Each end of a drive tube in a robot's forearm needs a splined socket that finds its shaft blind, as the wrist is slid on. The tube is 55 mm outside with a 2.5 mm wall. The shaft's spline has 72 teeth of module 0.6 and 20° pressure angle, thinned for 0.06 mm of play. It has a 44.4 mm tip diameter, a 0.5 mm chamfer and 18 mm of length, up to the shaft's end. A 44.9 mm shoulder stands 28 mm behind that end. The tube must float about 1 mm each way between its two shafts. Their ends stand 1,036 mm apart, and until the wrist is on, the tube hangs from the rear one alone. The joint carries 32 N m at 3,350 rpm in grease. With two per robot, that makes 2,000 a year.

Blind entry shapes the mouth. A 45° funnel opens to 52 mm, so it catches the spline up to 3.8 mm off centre. The same funnel meets the shaft's shoulder after 1 mm, which limits the float.

The tube's front end sets that width. With 0.06 mm of play over 18 mm of spline, the tube droops 3.6 mm at its front mouth, 1,076 mm away. Even with the shaft's 0.5 mm chamfer, a 50 mm funnel would catch only 3.3 mm. This one catches 4.3 mm, and its rim is still 1.5 mm thick.

The spline is broached right through a 42.2 mm bore. Behind the shaft's end the bore widens to 46 mm, so the broach cuts only where teeth are needed.

The outside is 55 mm, flush with the tube. A spigot 49.7 mm across and 8 mm long centres the coupling in the tube for welding.

It is turned from tempered 42CrMo4, because the teeth slide under load as the tube floats. This steel must be preheated for the weld. The load itself is light: 32 N m on a radius of 21.6 mm is 1.5 kN, or 41 N a tooth with only half of the 72 teeth bearing. Overall length is 53.5 mm.

The model, in CadQuery:

```python
"""A4 coupling."""

import math
import cadquery as cq

LEAD = 0.5  # lead-in chamfer
SPLINES = {15: 22, 25: 39, 45: 72}  # teeth by shaft; greased, with half of them bearing, 25 MPa at most at a wrist motor's 32 N m
SPLINE_M = 0.6
COUPLING_L = {"A4": 28, "A5": 34, "A6": 40}  # stepped, so that the wrist's splines enter one after the other
FUNNEL = {"A4": 3.5, "A5": 2.5, "A6": 2.5}  # A4 has the shortest spline, and its front mouth droops 3.6 until the wrist is on
COUPLING_FLOAT, COUPLING_TAIL, COUPLING_SPIGOT = 1, 15, 8
DRIVE_TUBES = {"A4": dict(d=55, wall=2.5, shaft=45), "A5": dict(d=35, wall=2.5, shaft=25), "A6": dict(d=22, wall=1.5, shaft=15)}  # the thinnest whirls at 5000 rpm and runs at 3400


def polar(r, degrees):
    return r * math.cos(math.radians(degrees)), r * math.sin(math.radians(degrees))


def involute_gap(teeth, module):
    """(radius, half angle) of a tooth gap's flank: at the start of the involute, the pitch circle and just over the tip."""
    pitch, tan = teeth * module / 2, math.tan(math.radians(20))
    base = pitch * math.cos(math.radians(20))

    def half(r):
        roll = math.sqrt(max(r / base, 1) ** 2 - 1)
        return math.pi / 2 / teeth + roll - math.atan(roll) - tan + math.atan(tan)
    return [(r, half(r)) for r in (max(base, pitch - module), pitch, pitch + 1.1 * module)]


def spline_bore(shaft):
    return round(SPLINE_M * (SPLINES[shaft] - 2) + 0.2, 1)


def splined_bore(shaft, z0, z1):
    teeth = SPLINES[shaft]
    flank = involute_gap(teeth, SPLINE_M)
    points = [polar(r, 360 * (k + 0.5) / teeth + s * math.degrees(a)) for k in range(teeth) for s in (-1, 1) for r, a in flank[::s]]
    return cq.Workplane("XY", origin=(0, 0, z0)).polyline(points).close().extrude(z1 - z0)


axis = "A4"

tube = DRIVE_TUBES[axis]
shaft = tube["shaft"]
out, pilot = tube["d"] / 2, tube["d"] / 2 - tube["wall"] - 0.15
mouth, bore, relief = shaft / 2 + FUNNEL[axis], spline_bore(shaft) / 2, shaft / 2 + 0.5
start, end = COUPLING_FLOAT - FUNNEL[axis] - COUPLING_L[axis], COUPLING_TAIL + COUPLING_SPIGOT

sleeve = (
    cq.Workplane("XZ")
    .polyline([(out - 0.3, start), (out, start + 0.3), (out, COUPLING_TAIL), (pilot, COUPLING_TAIL), (pilot, end - LEAD), (pilot - LEAD, end),
               (relief + 0.3, end), (relief, end - 0.3), (relief, relief - bore), (bore, 0), (bore, start + mouth - bore), (mouth, start)])
    .close()
    .revolve(360, (0, 0, 0), (0, 1, 0))
    .cut(splined_bore(shaft, start, end))
)

result = sleeve
```
